- Carries the wheels of one rubber track on a 390 kg slope mower.
- Datum: ground, mid-length, and the track's centre plane.
- Four rollers, 94 mm in diameter, on M12 axles 77 mm up, at ±91 and ±328 mm. Each stack is 94 mm wide between its supports.
- Two track guides on M10 cross bolts 86 mm up, at ±165 and ±255 mm.
- Front idler: 144 mm in diameter with a 14 mm rim, axle 183 mm up and 337 mm forward. It must slide back at least 25 mm. Its guide tube, 80 mm wide, is welded on top from 150 to 238 mm forward, with its underside 158 mm up.
- Frame side: two welded pads, 124 × 28 mm, centred 190 mm forward and 210 mm back, from 120 to 148 mm up.
- The track's inner face runs 30 mm up.
- Worst load: 3.8 kN on an end roller.
- Mud and water; 600 a year.

Every axle needs a support on both sides, and mud has to fall out. A channel open downwards does both: 5 mm S235, laser-cut with all its holes and folded twice. The flanges stand 94 mm apart inside to take the roller stacks directly.

They reach from 158 down to 55 mm, 25 mm above the track's inner face, and run about 21 mm past the end axles. The web is shorter, from 256 mm forward to 290 mm back.

With 3.8 kN on the front roller, the moment at the web's front end is 3.8 × 72 = 274 N m. There only the two flanges carry it, 89 mm high and pierced by a guide bolt, at about 22 MPa.

A notch 24 mm wide in the web's front edge lets the idler's rim come back. Without it the rim would touch after about 13 mm. With it, the guide tube sets the limit at about 30 mm. The pads weld to the plain flange, which needs no holes there.

The part in FreeCAD (millimetres):

```python
"""Track beam."""

import math
import FreeCAD as App
import Part
from FreeCAD import Vector

SIDES = (1, -1)  # left, right
CLEAR = {3: 3.2, 4: 4.2, 5: 5.5, 6: 6.6, 8: 9, 10: 11, 12: 13}  # holes for screws and rivets
CARCASS = 14
TREAD = 16
ROLLER_Y = (-328, -91, 91, 328)
ROLLER_D = 94
ROLLER_W = 88
ROLLER_DISH = 3
ROLLER_Z = TREAD + CARCASS + ROLLER_D / 2
SPACER_L = 6
ROLLER_SPAN = ROLLER_W - 2 * ROLLER_DISH
BEAM_T, BEAM_TOP, BEAM_BOTTOM, BEAM_WEB = 5, 158, 55, (-256, 290)
BEAM_W = ROLLER_SPAN + 2 * SPACER_L + 2 * BEAM_T
GUIDE_Y = 210
GUIDE_Z = 86
GUIDE_PITCH = 90
FORK_TUBE_Y = (-238, -150)

XY = App.Rotation()
XZ = App.Rotation(Vector(1, 0, 0), 90)
YZ = App.Rotation(Vector(1, 1, 1), 120)


def mirrored(half):
    """A whole outline from its half at +x."""
    return [*half, *[(-p[0], *p[1:]) for p in reversed(half)]]


def outline(points, origin, rotation):
    """A closed face through (x, y) or (x, y, corner radius)."""
    corners = []
    for before, here, after in zip([points[-1], *points], points, [*points[1:], points[0]]):
        p, radius = Vector(*here[:2]), here[2] if len(here) > 2 else 0
        if not radius:
            corners.append((p, None, p))
            continue
        a = (Vector(*before[:2]) - p).normalize()
        b = (Vector(*after[:2]) - p).normalize()
        half = a.getAngle(b) / 2
        reach = radius / math.tan(half)
        middle = p + (a + b).normalize() * (radius / math.sin(half) - radius)
        corners.append((p + a * reach, middle, p + b * reach))
    edges = []
    for (start, middle, end), following in zip(corners, [*corners[1:], corners[0]]):
        if middle is not None:
            edges.append(Part.Arc(start, middle, end).toShape())
        if (following[0] - end).Length > 1e-6:
            edges.append(Part.LineSegment(end, following[0]).toShape())
    face = Part.Face(Part.Wire(edges))
    face.Placement = App.Placement(origin, rotation)
    return face


def holes(points, diameter):
    """Cylinders across the whole beam at (y, z)."""
    return [Part.makeCylinder(diameter / 2, BEAM_W, Vector(-BEAM_W / 2, y, z), Vector(1, 0, 0)) for y, z in points]


half, nose, shoulder = BEAM_W / 2, ROLLER_Y[-1] + 19, BEAM_TOP - 14

web = outline(mirrored([
    (half - BEAM_T, BEAM_TOP - BEAM_T, BEAM_T),
    (half - BEAM_T, shoulder),
    (half, shoulder),
    (half, BEAM_TOP, 2 * BEAM_T),
]), Vector(0, BEAM_WEB[0], 0), XZ).extrude(Vector(0, BEAM_WEB[1] - BEAM_WEB[0], 0))

plates = []
for s in SIDES:
    plate = outline(
        mirrored([(nose + 6, BEAM_BOTTOM, 16), (nose - 4, 100, 20), (BEAM_WEB[1] + 4, shoulder)]),
        Vector(s * (half - BEAM_T / 2) - BEAM_T / 2, 0, 0), YZ)
    plates.append(plate.extrude(Vector(BEAM_T, 0, 0)))
beam = web.multiFuse(plates).removeSplitter()

# room for the slackened idler
slot = outline(
    mirrored([(12, BEAM_WEB[0] - 10, 5), (12, FORK_TUBE_Y[0], 5)]),
    Vector(0, 0, BEAM_TOP - BEAM_T), XY).extrude(Vector(0, 0, BEAM_T))
beam = beam.cut(slot)

beam = beam.cut(holes([(y, ROLLER_Z) for y in ROLLER_Y], CLEAR[12]))
beam = beam.cut(holes([(a * GUIDE_Y + b * GUIDE_PITCH / 2, GUIDE_Z) for a in SIDES for b in SIDES], CLEAR[10]))

result = beam.removeSplitter()
Part.show(result)
```
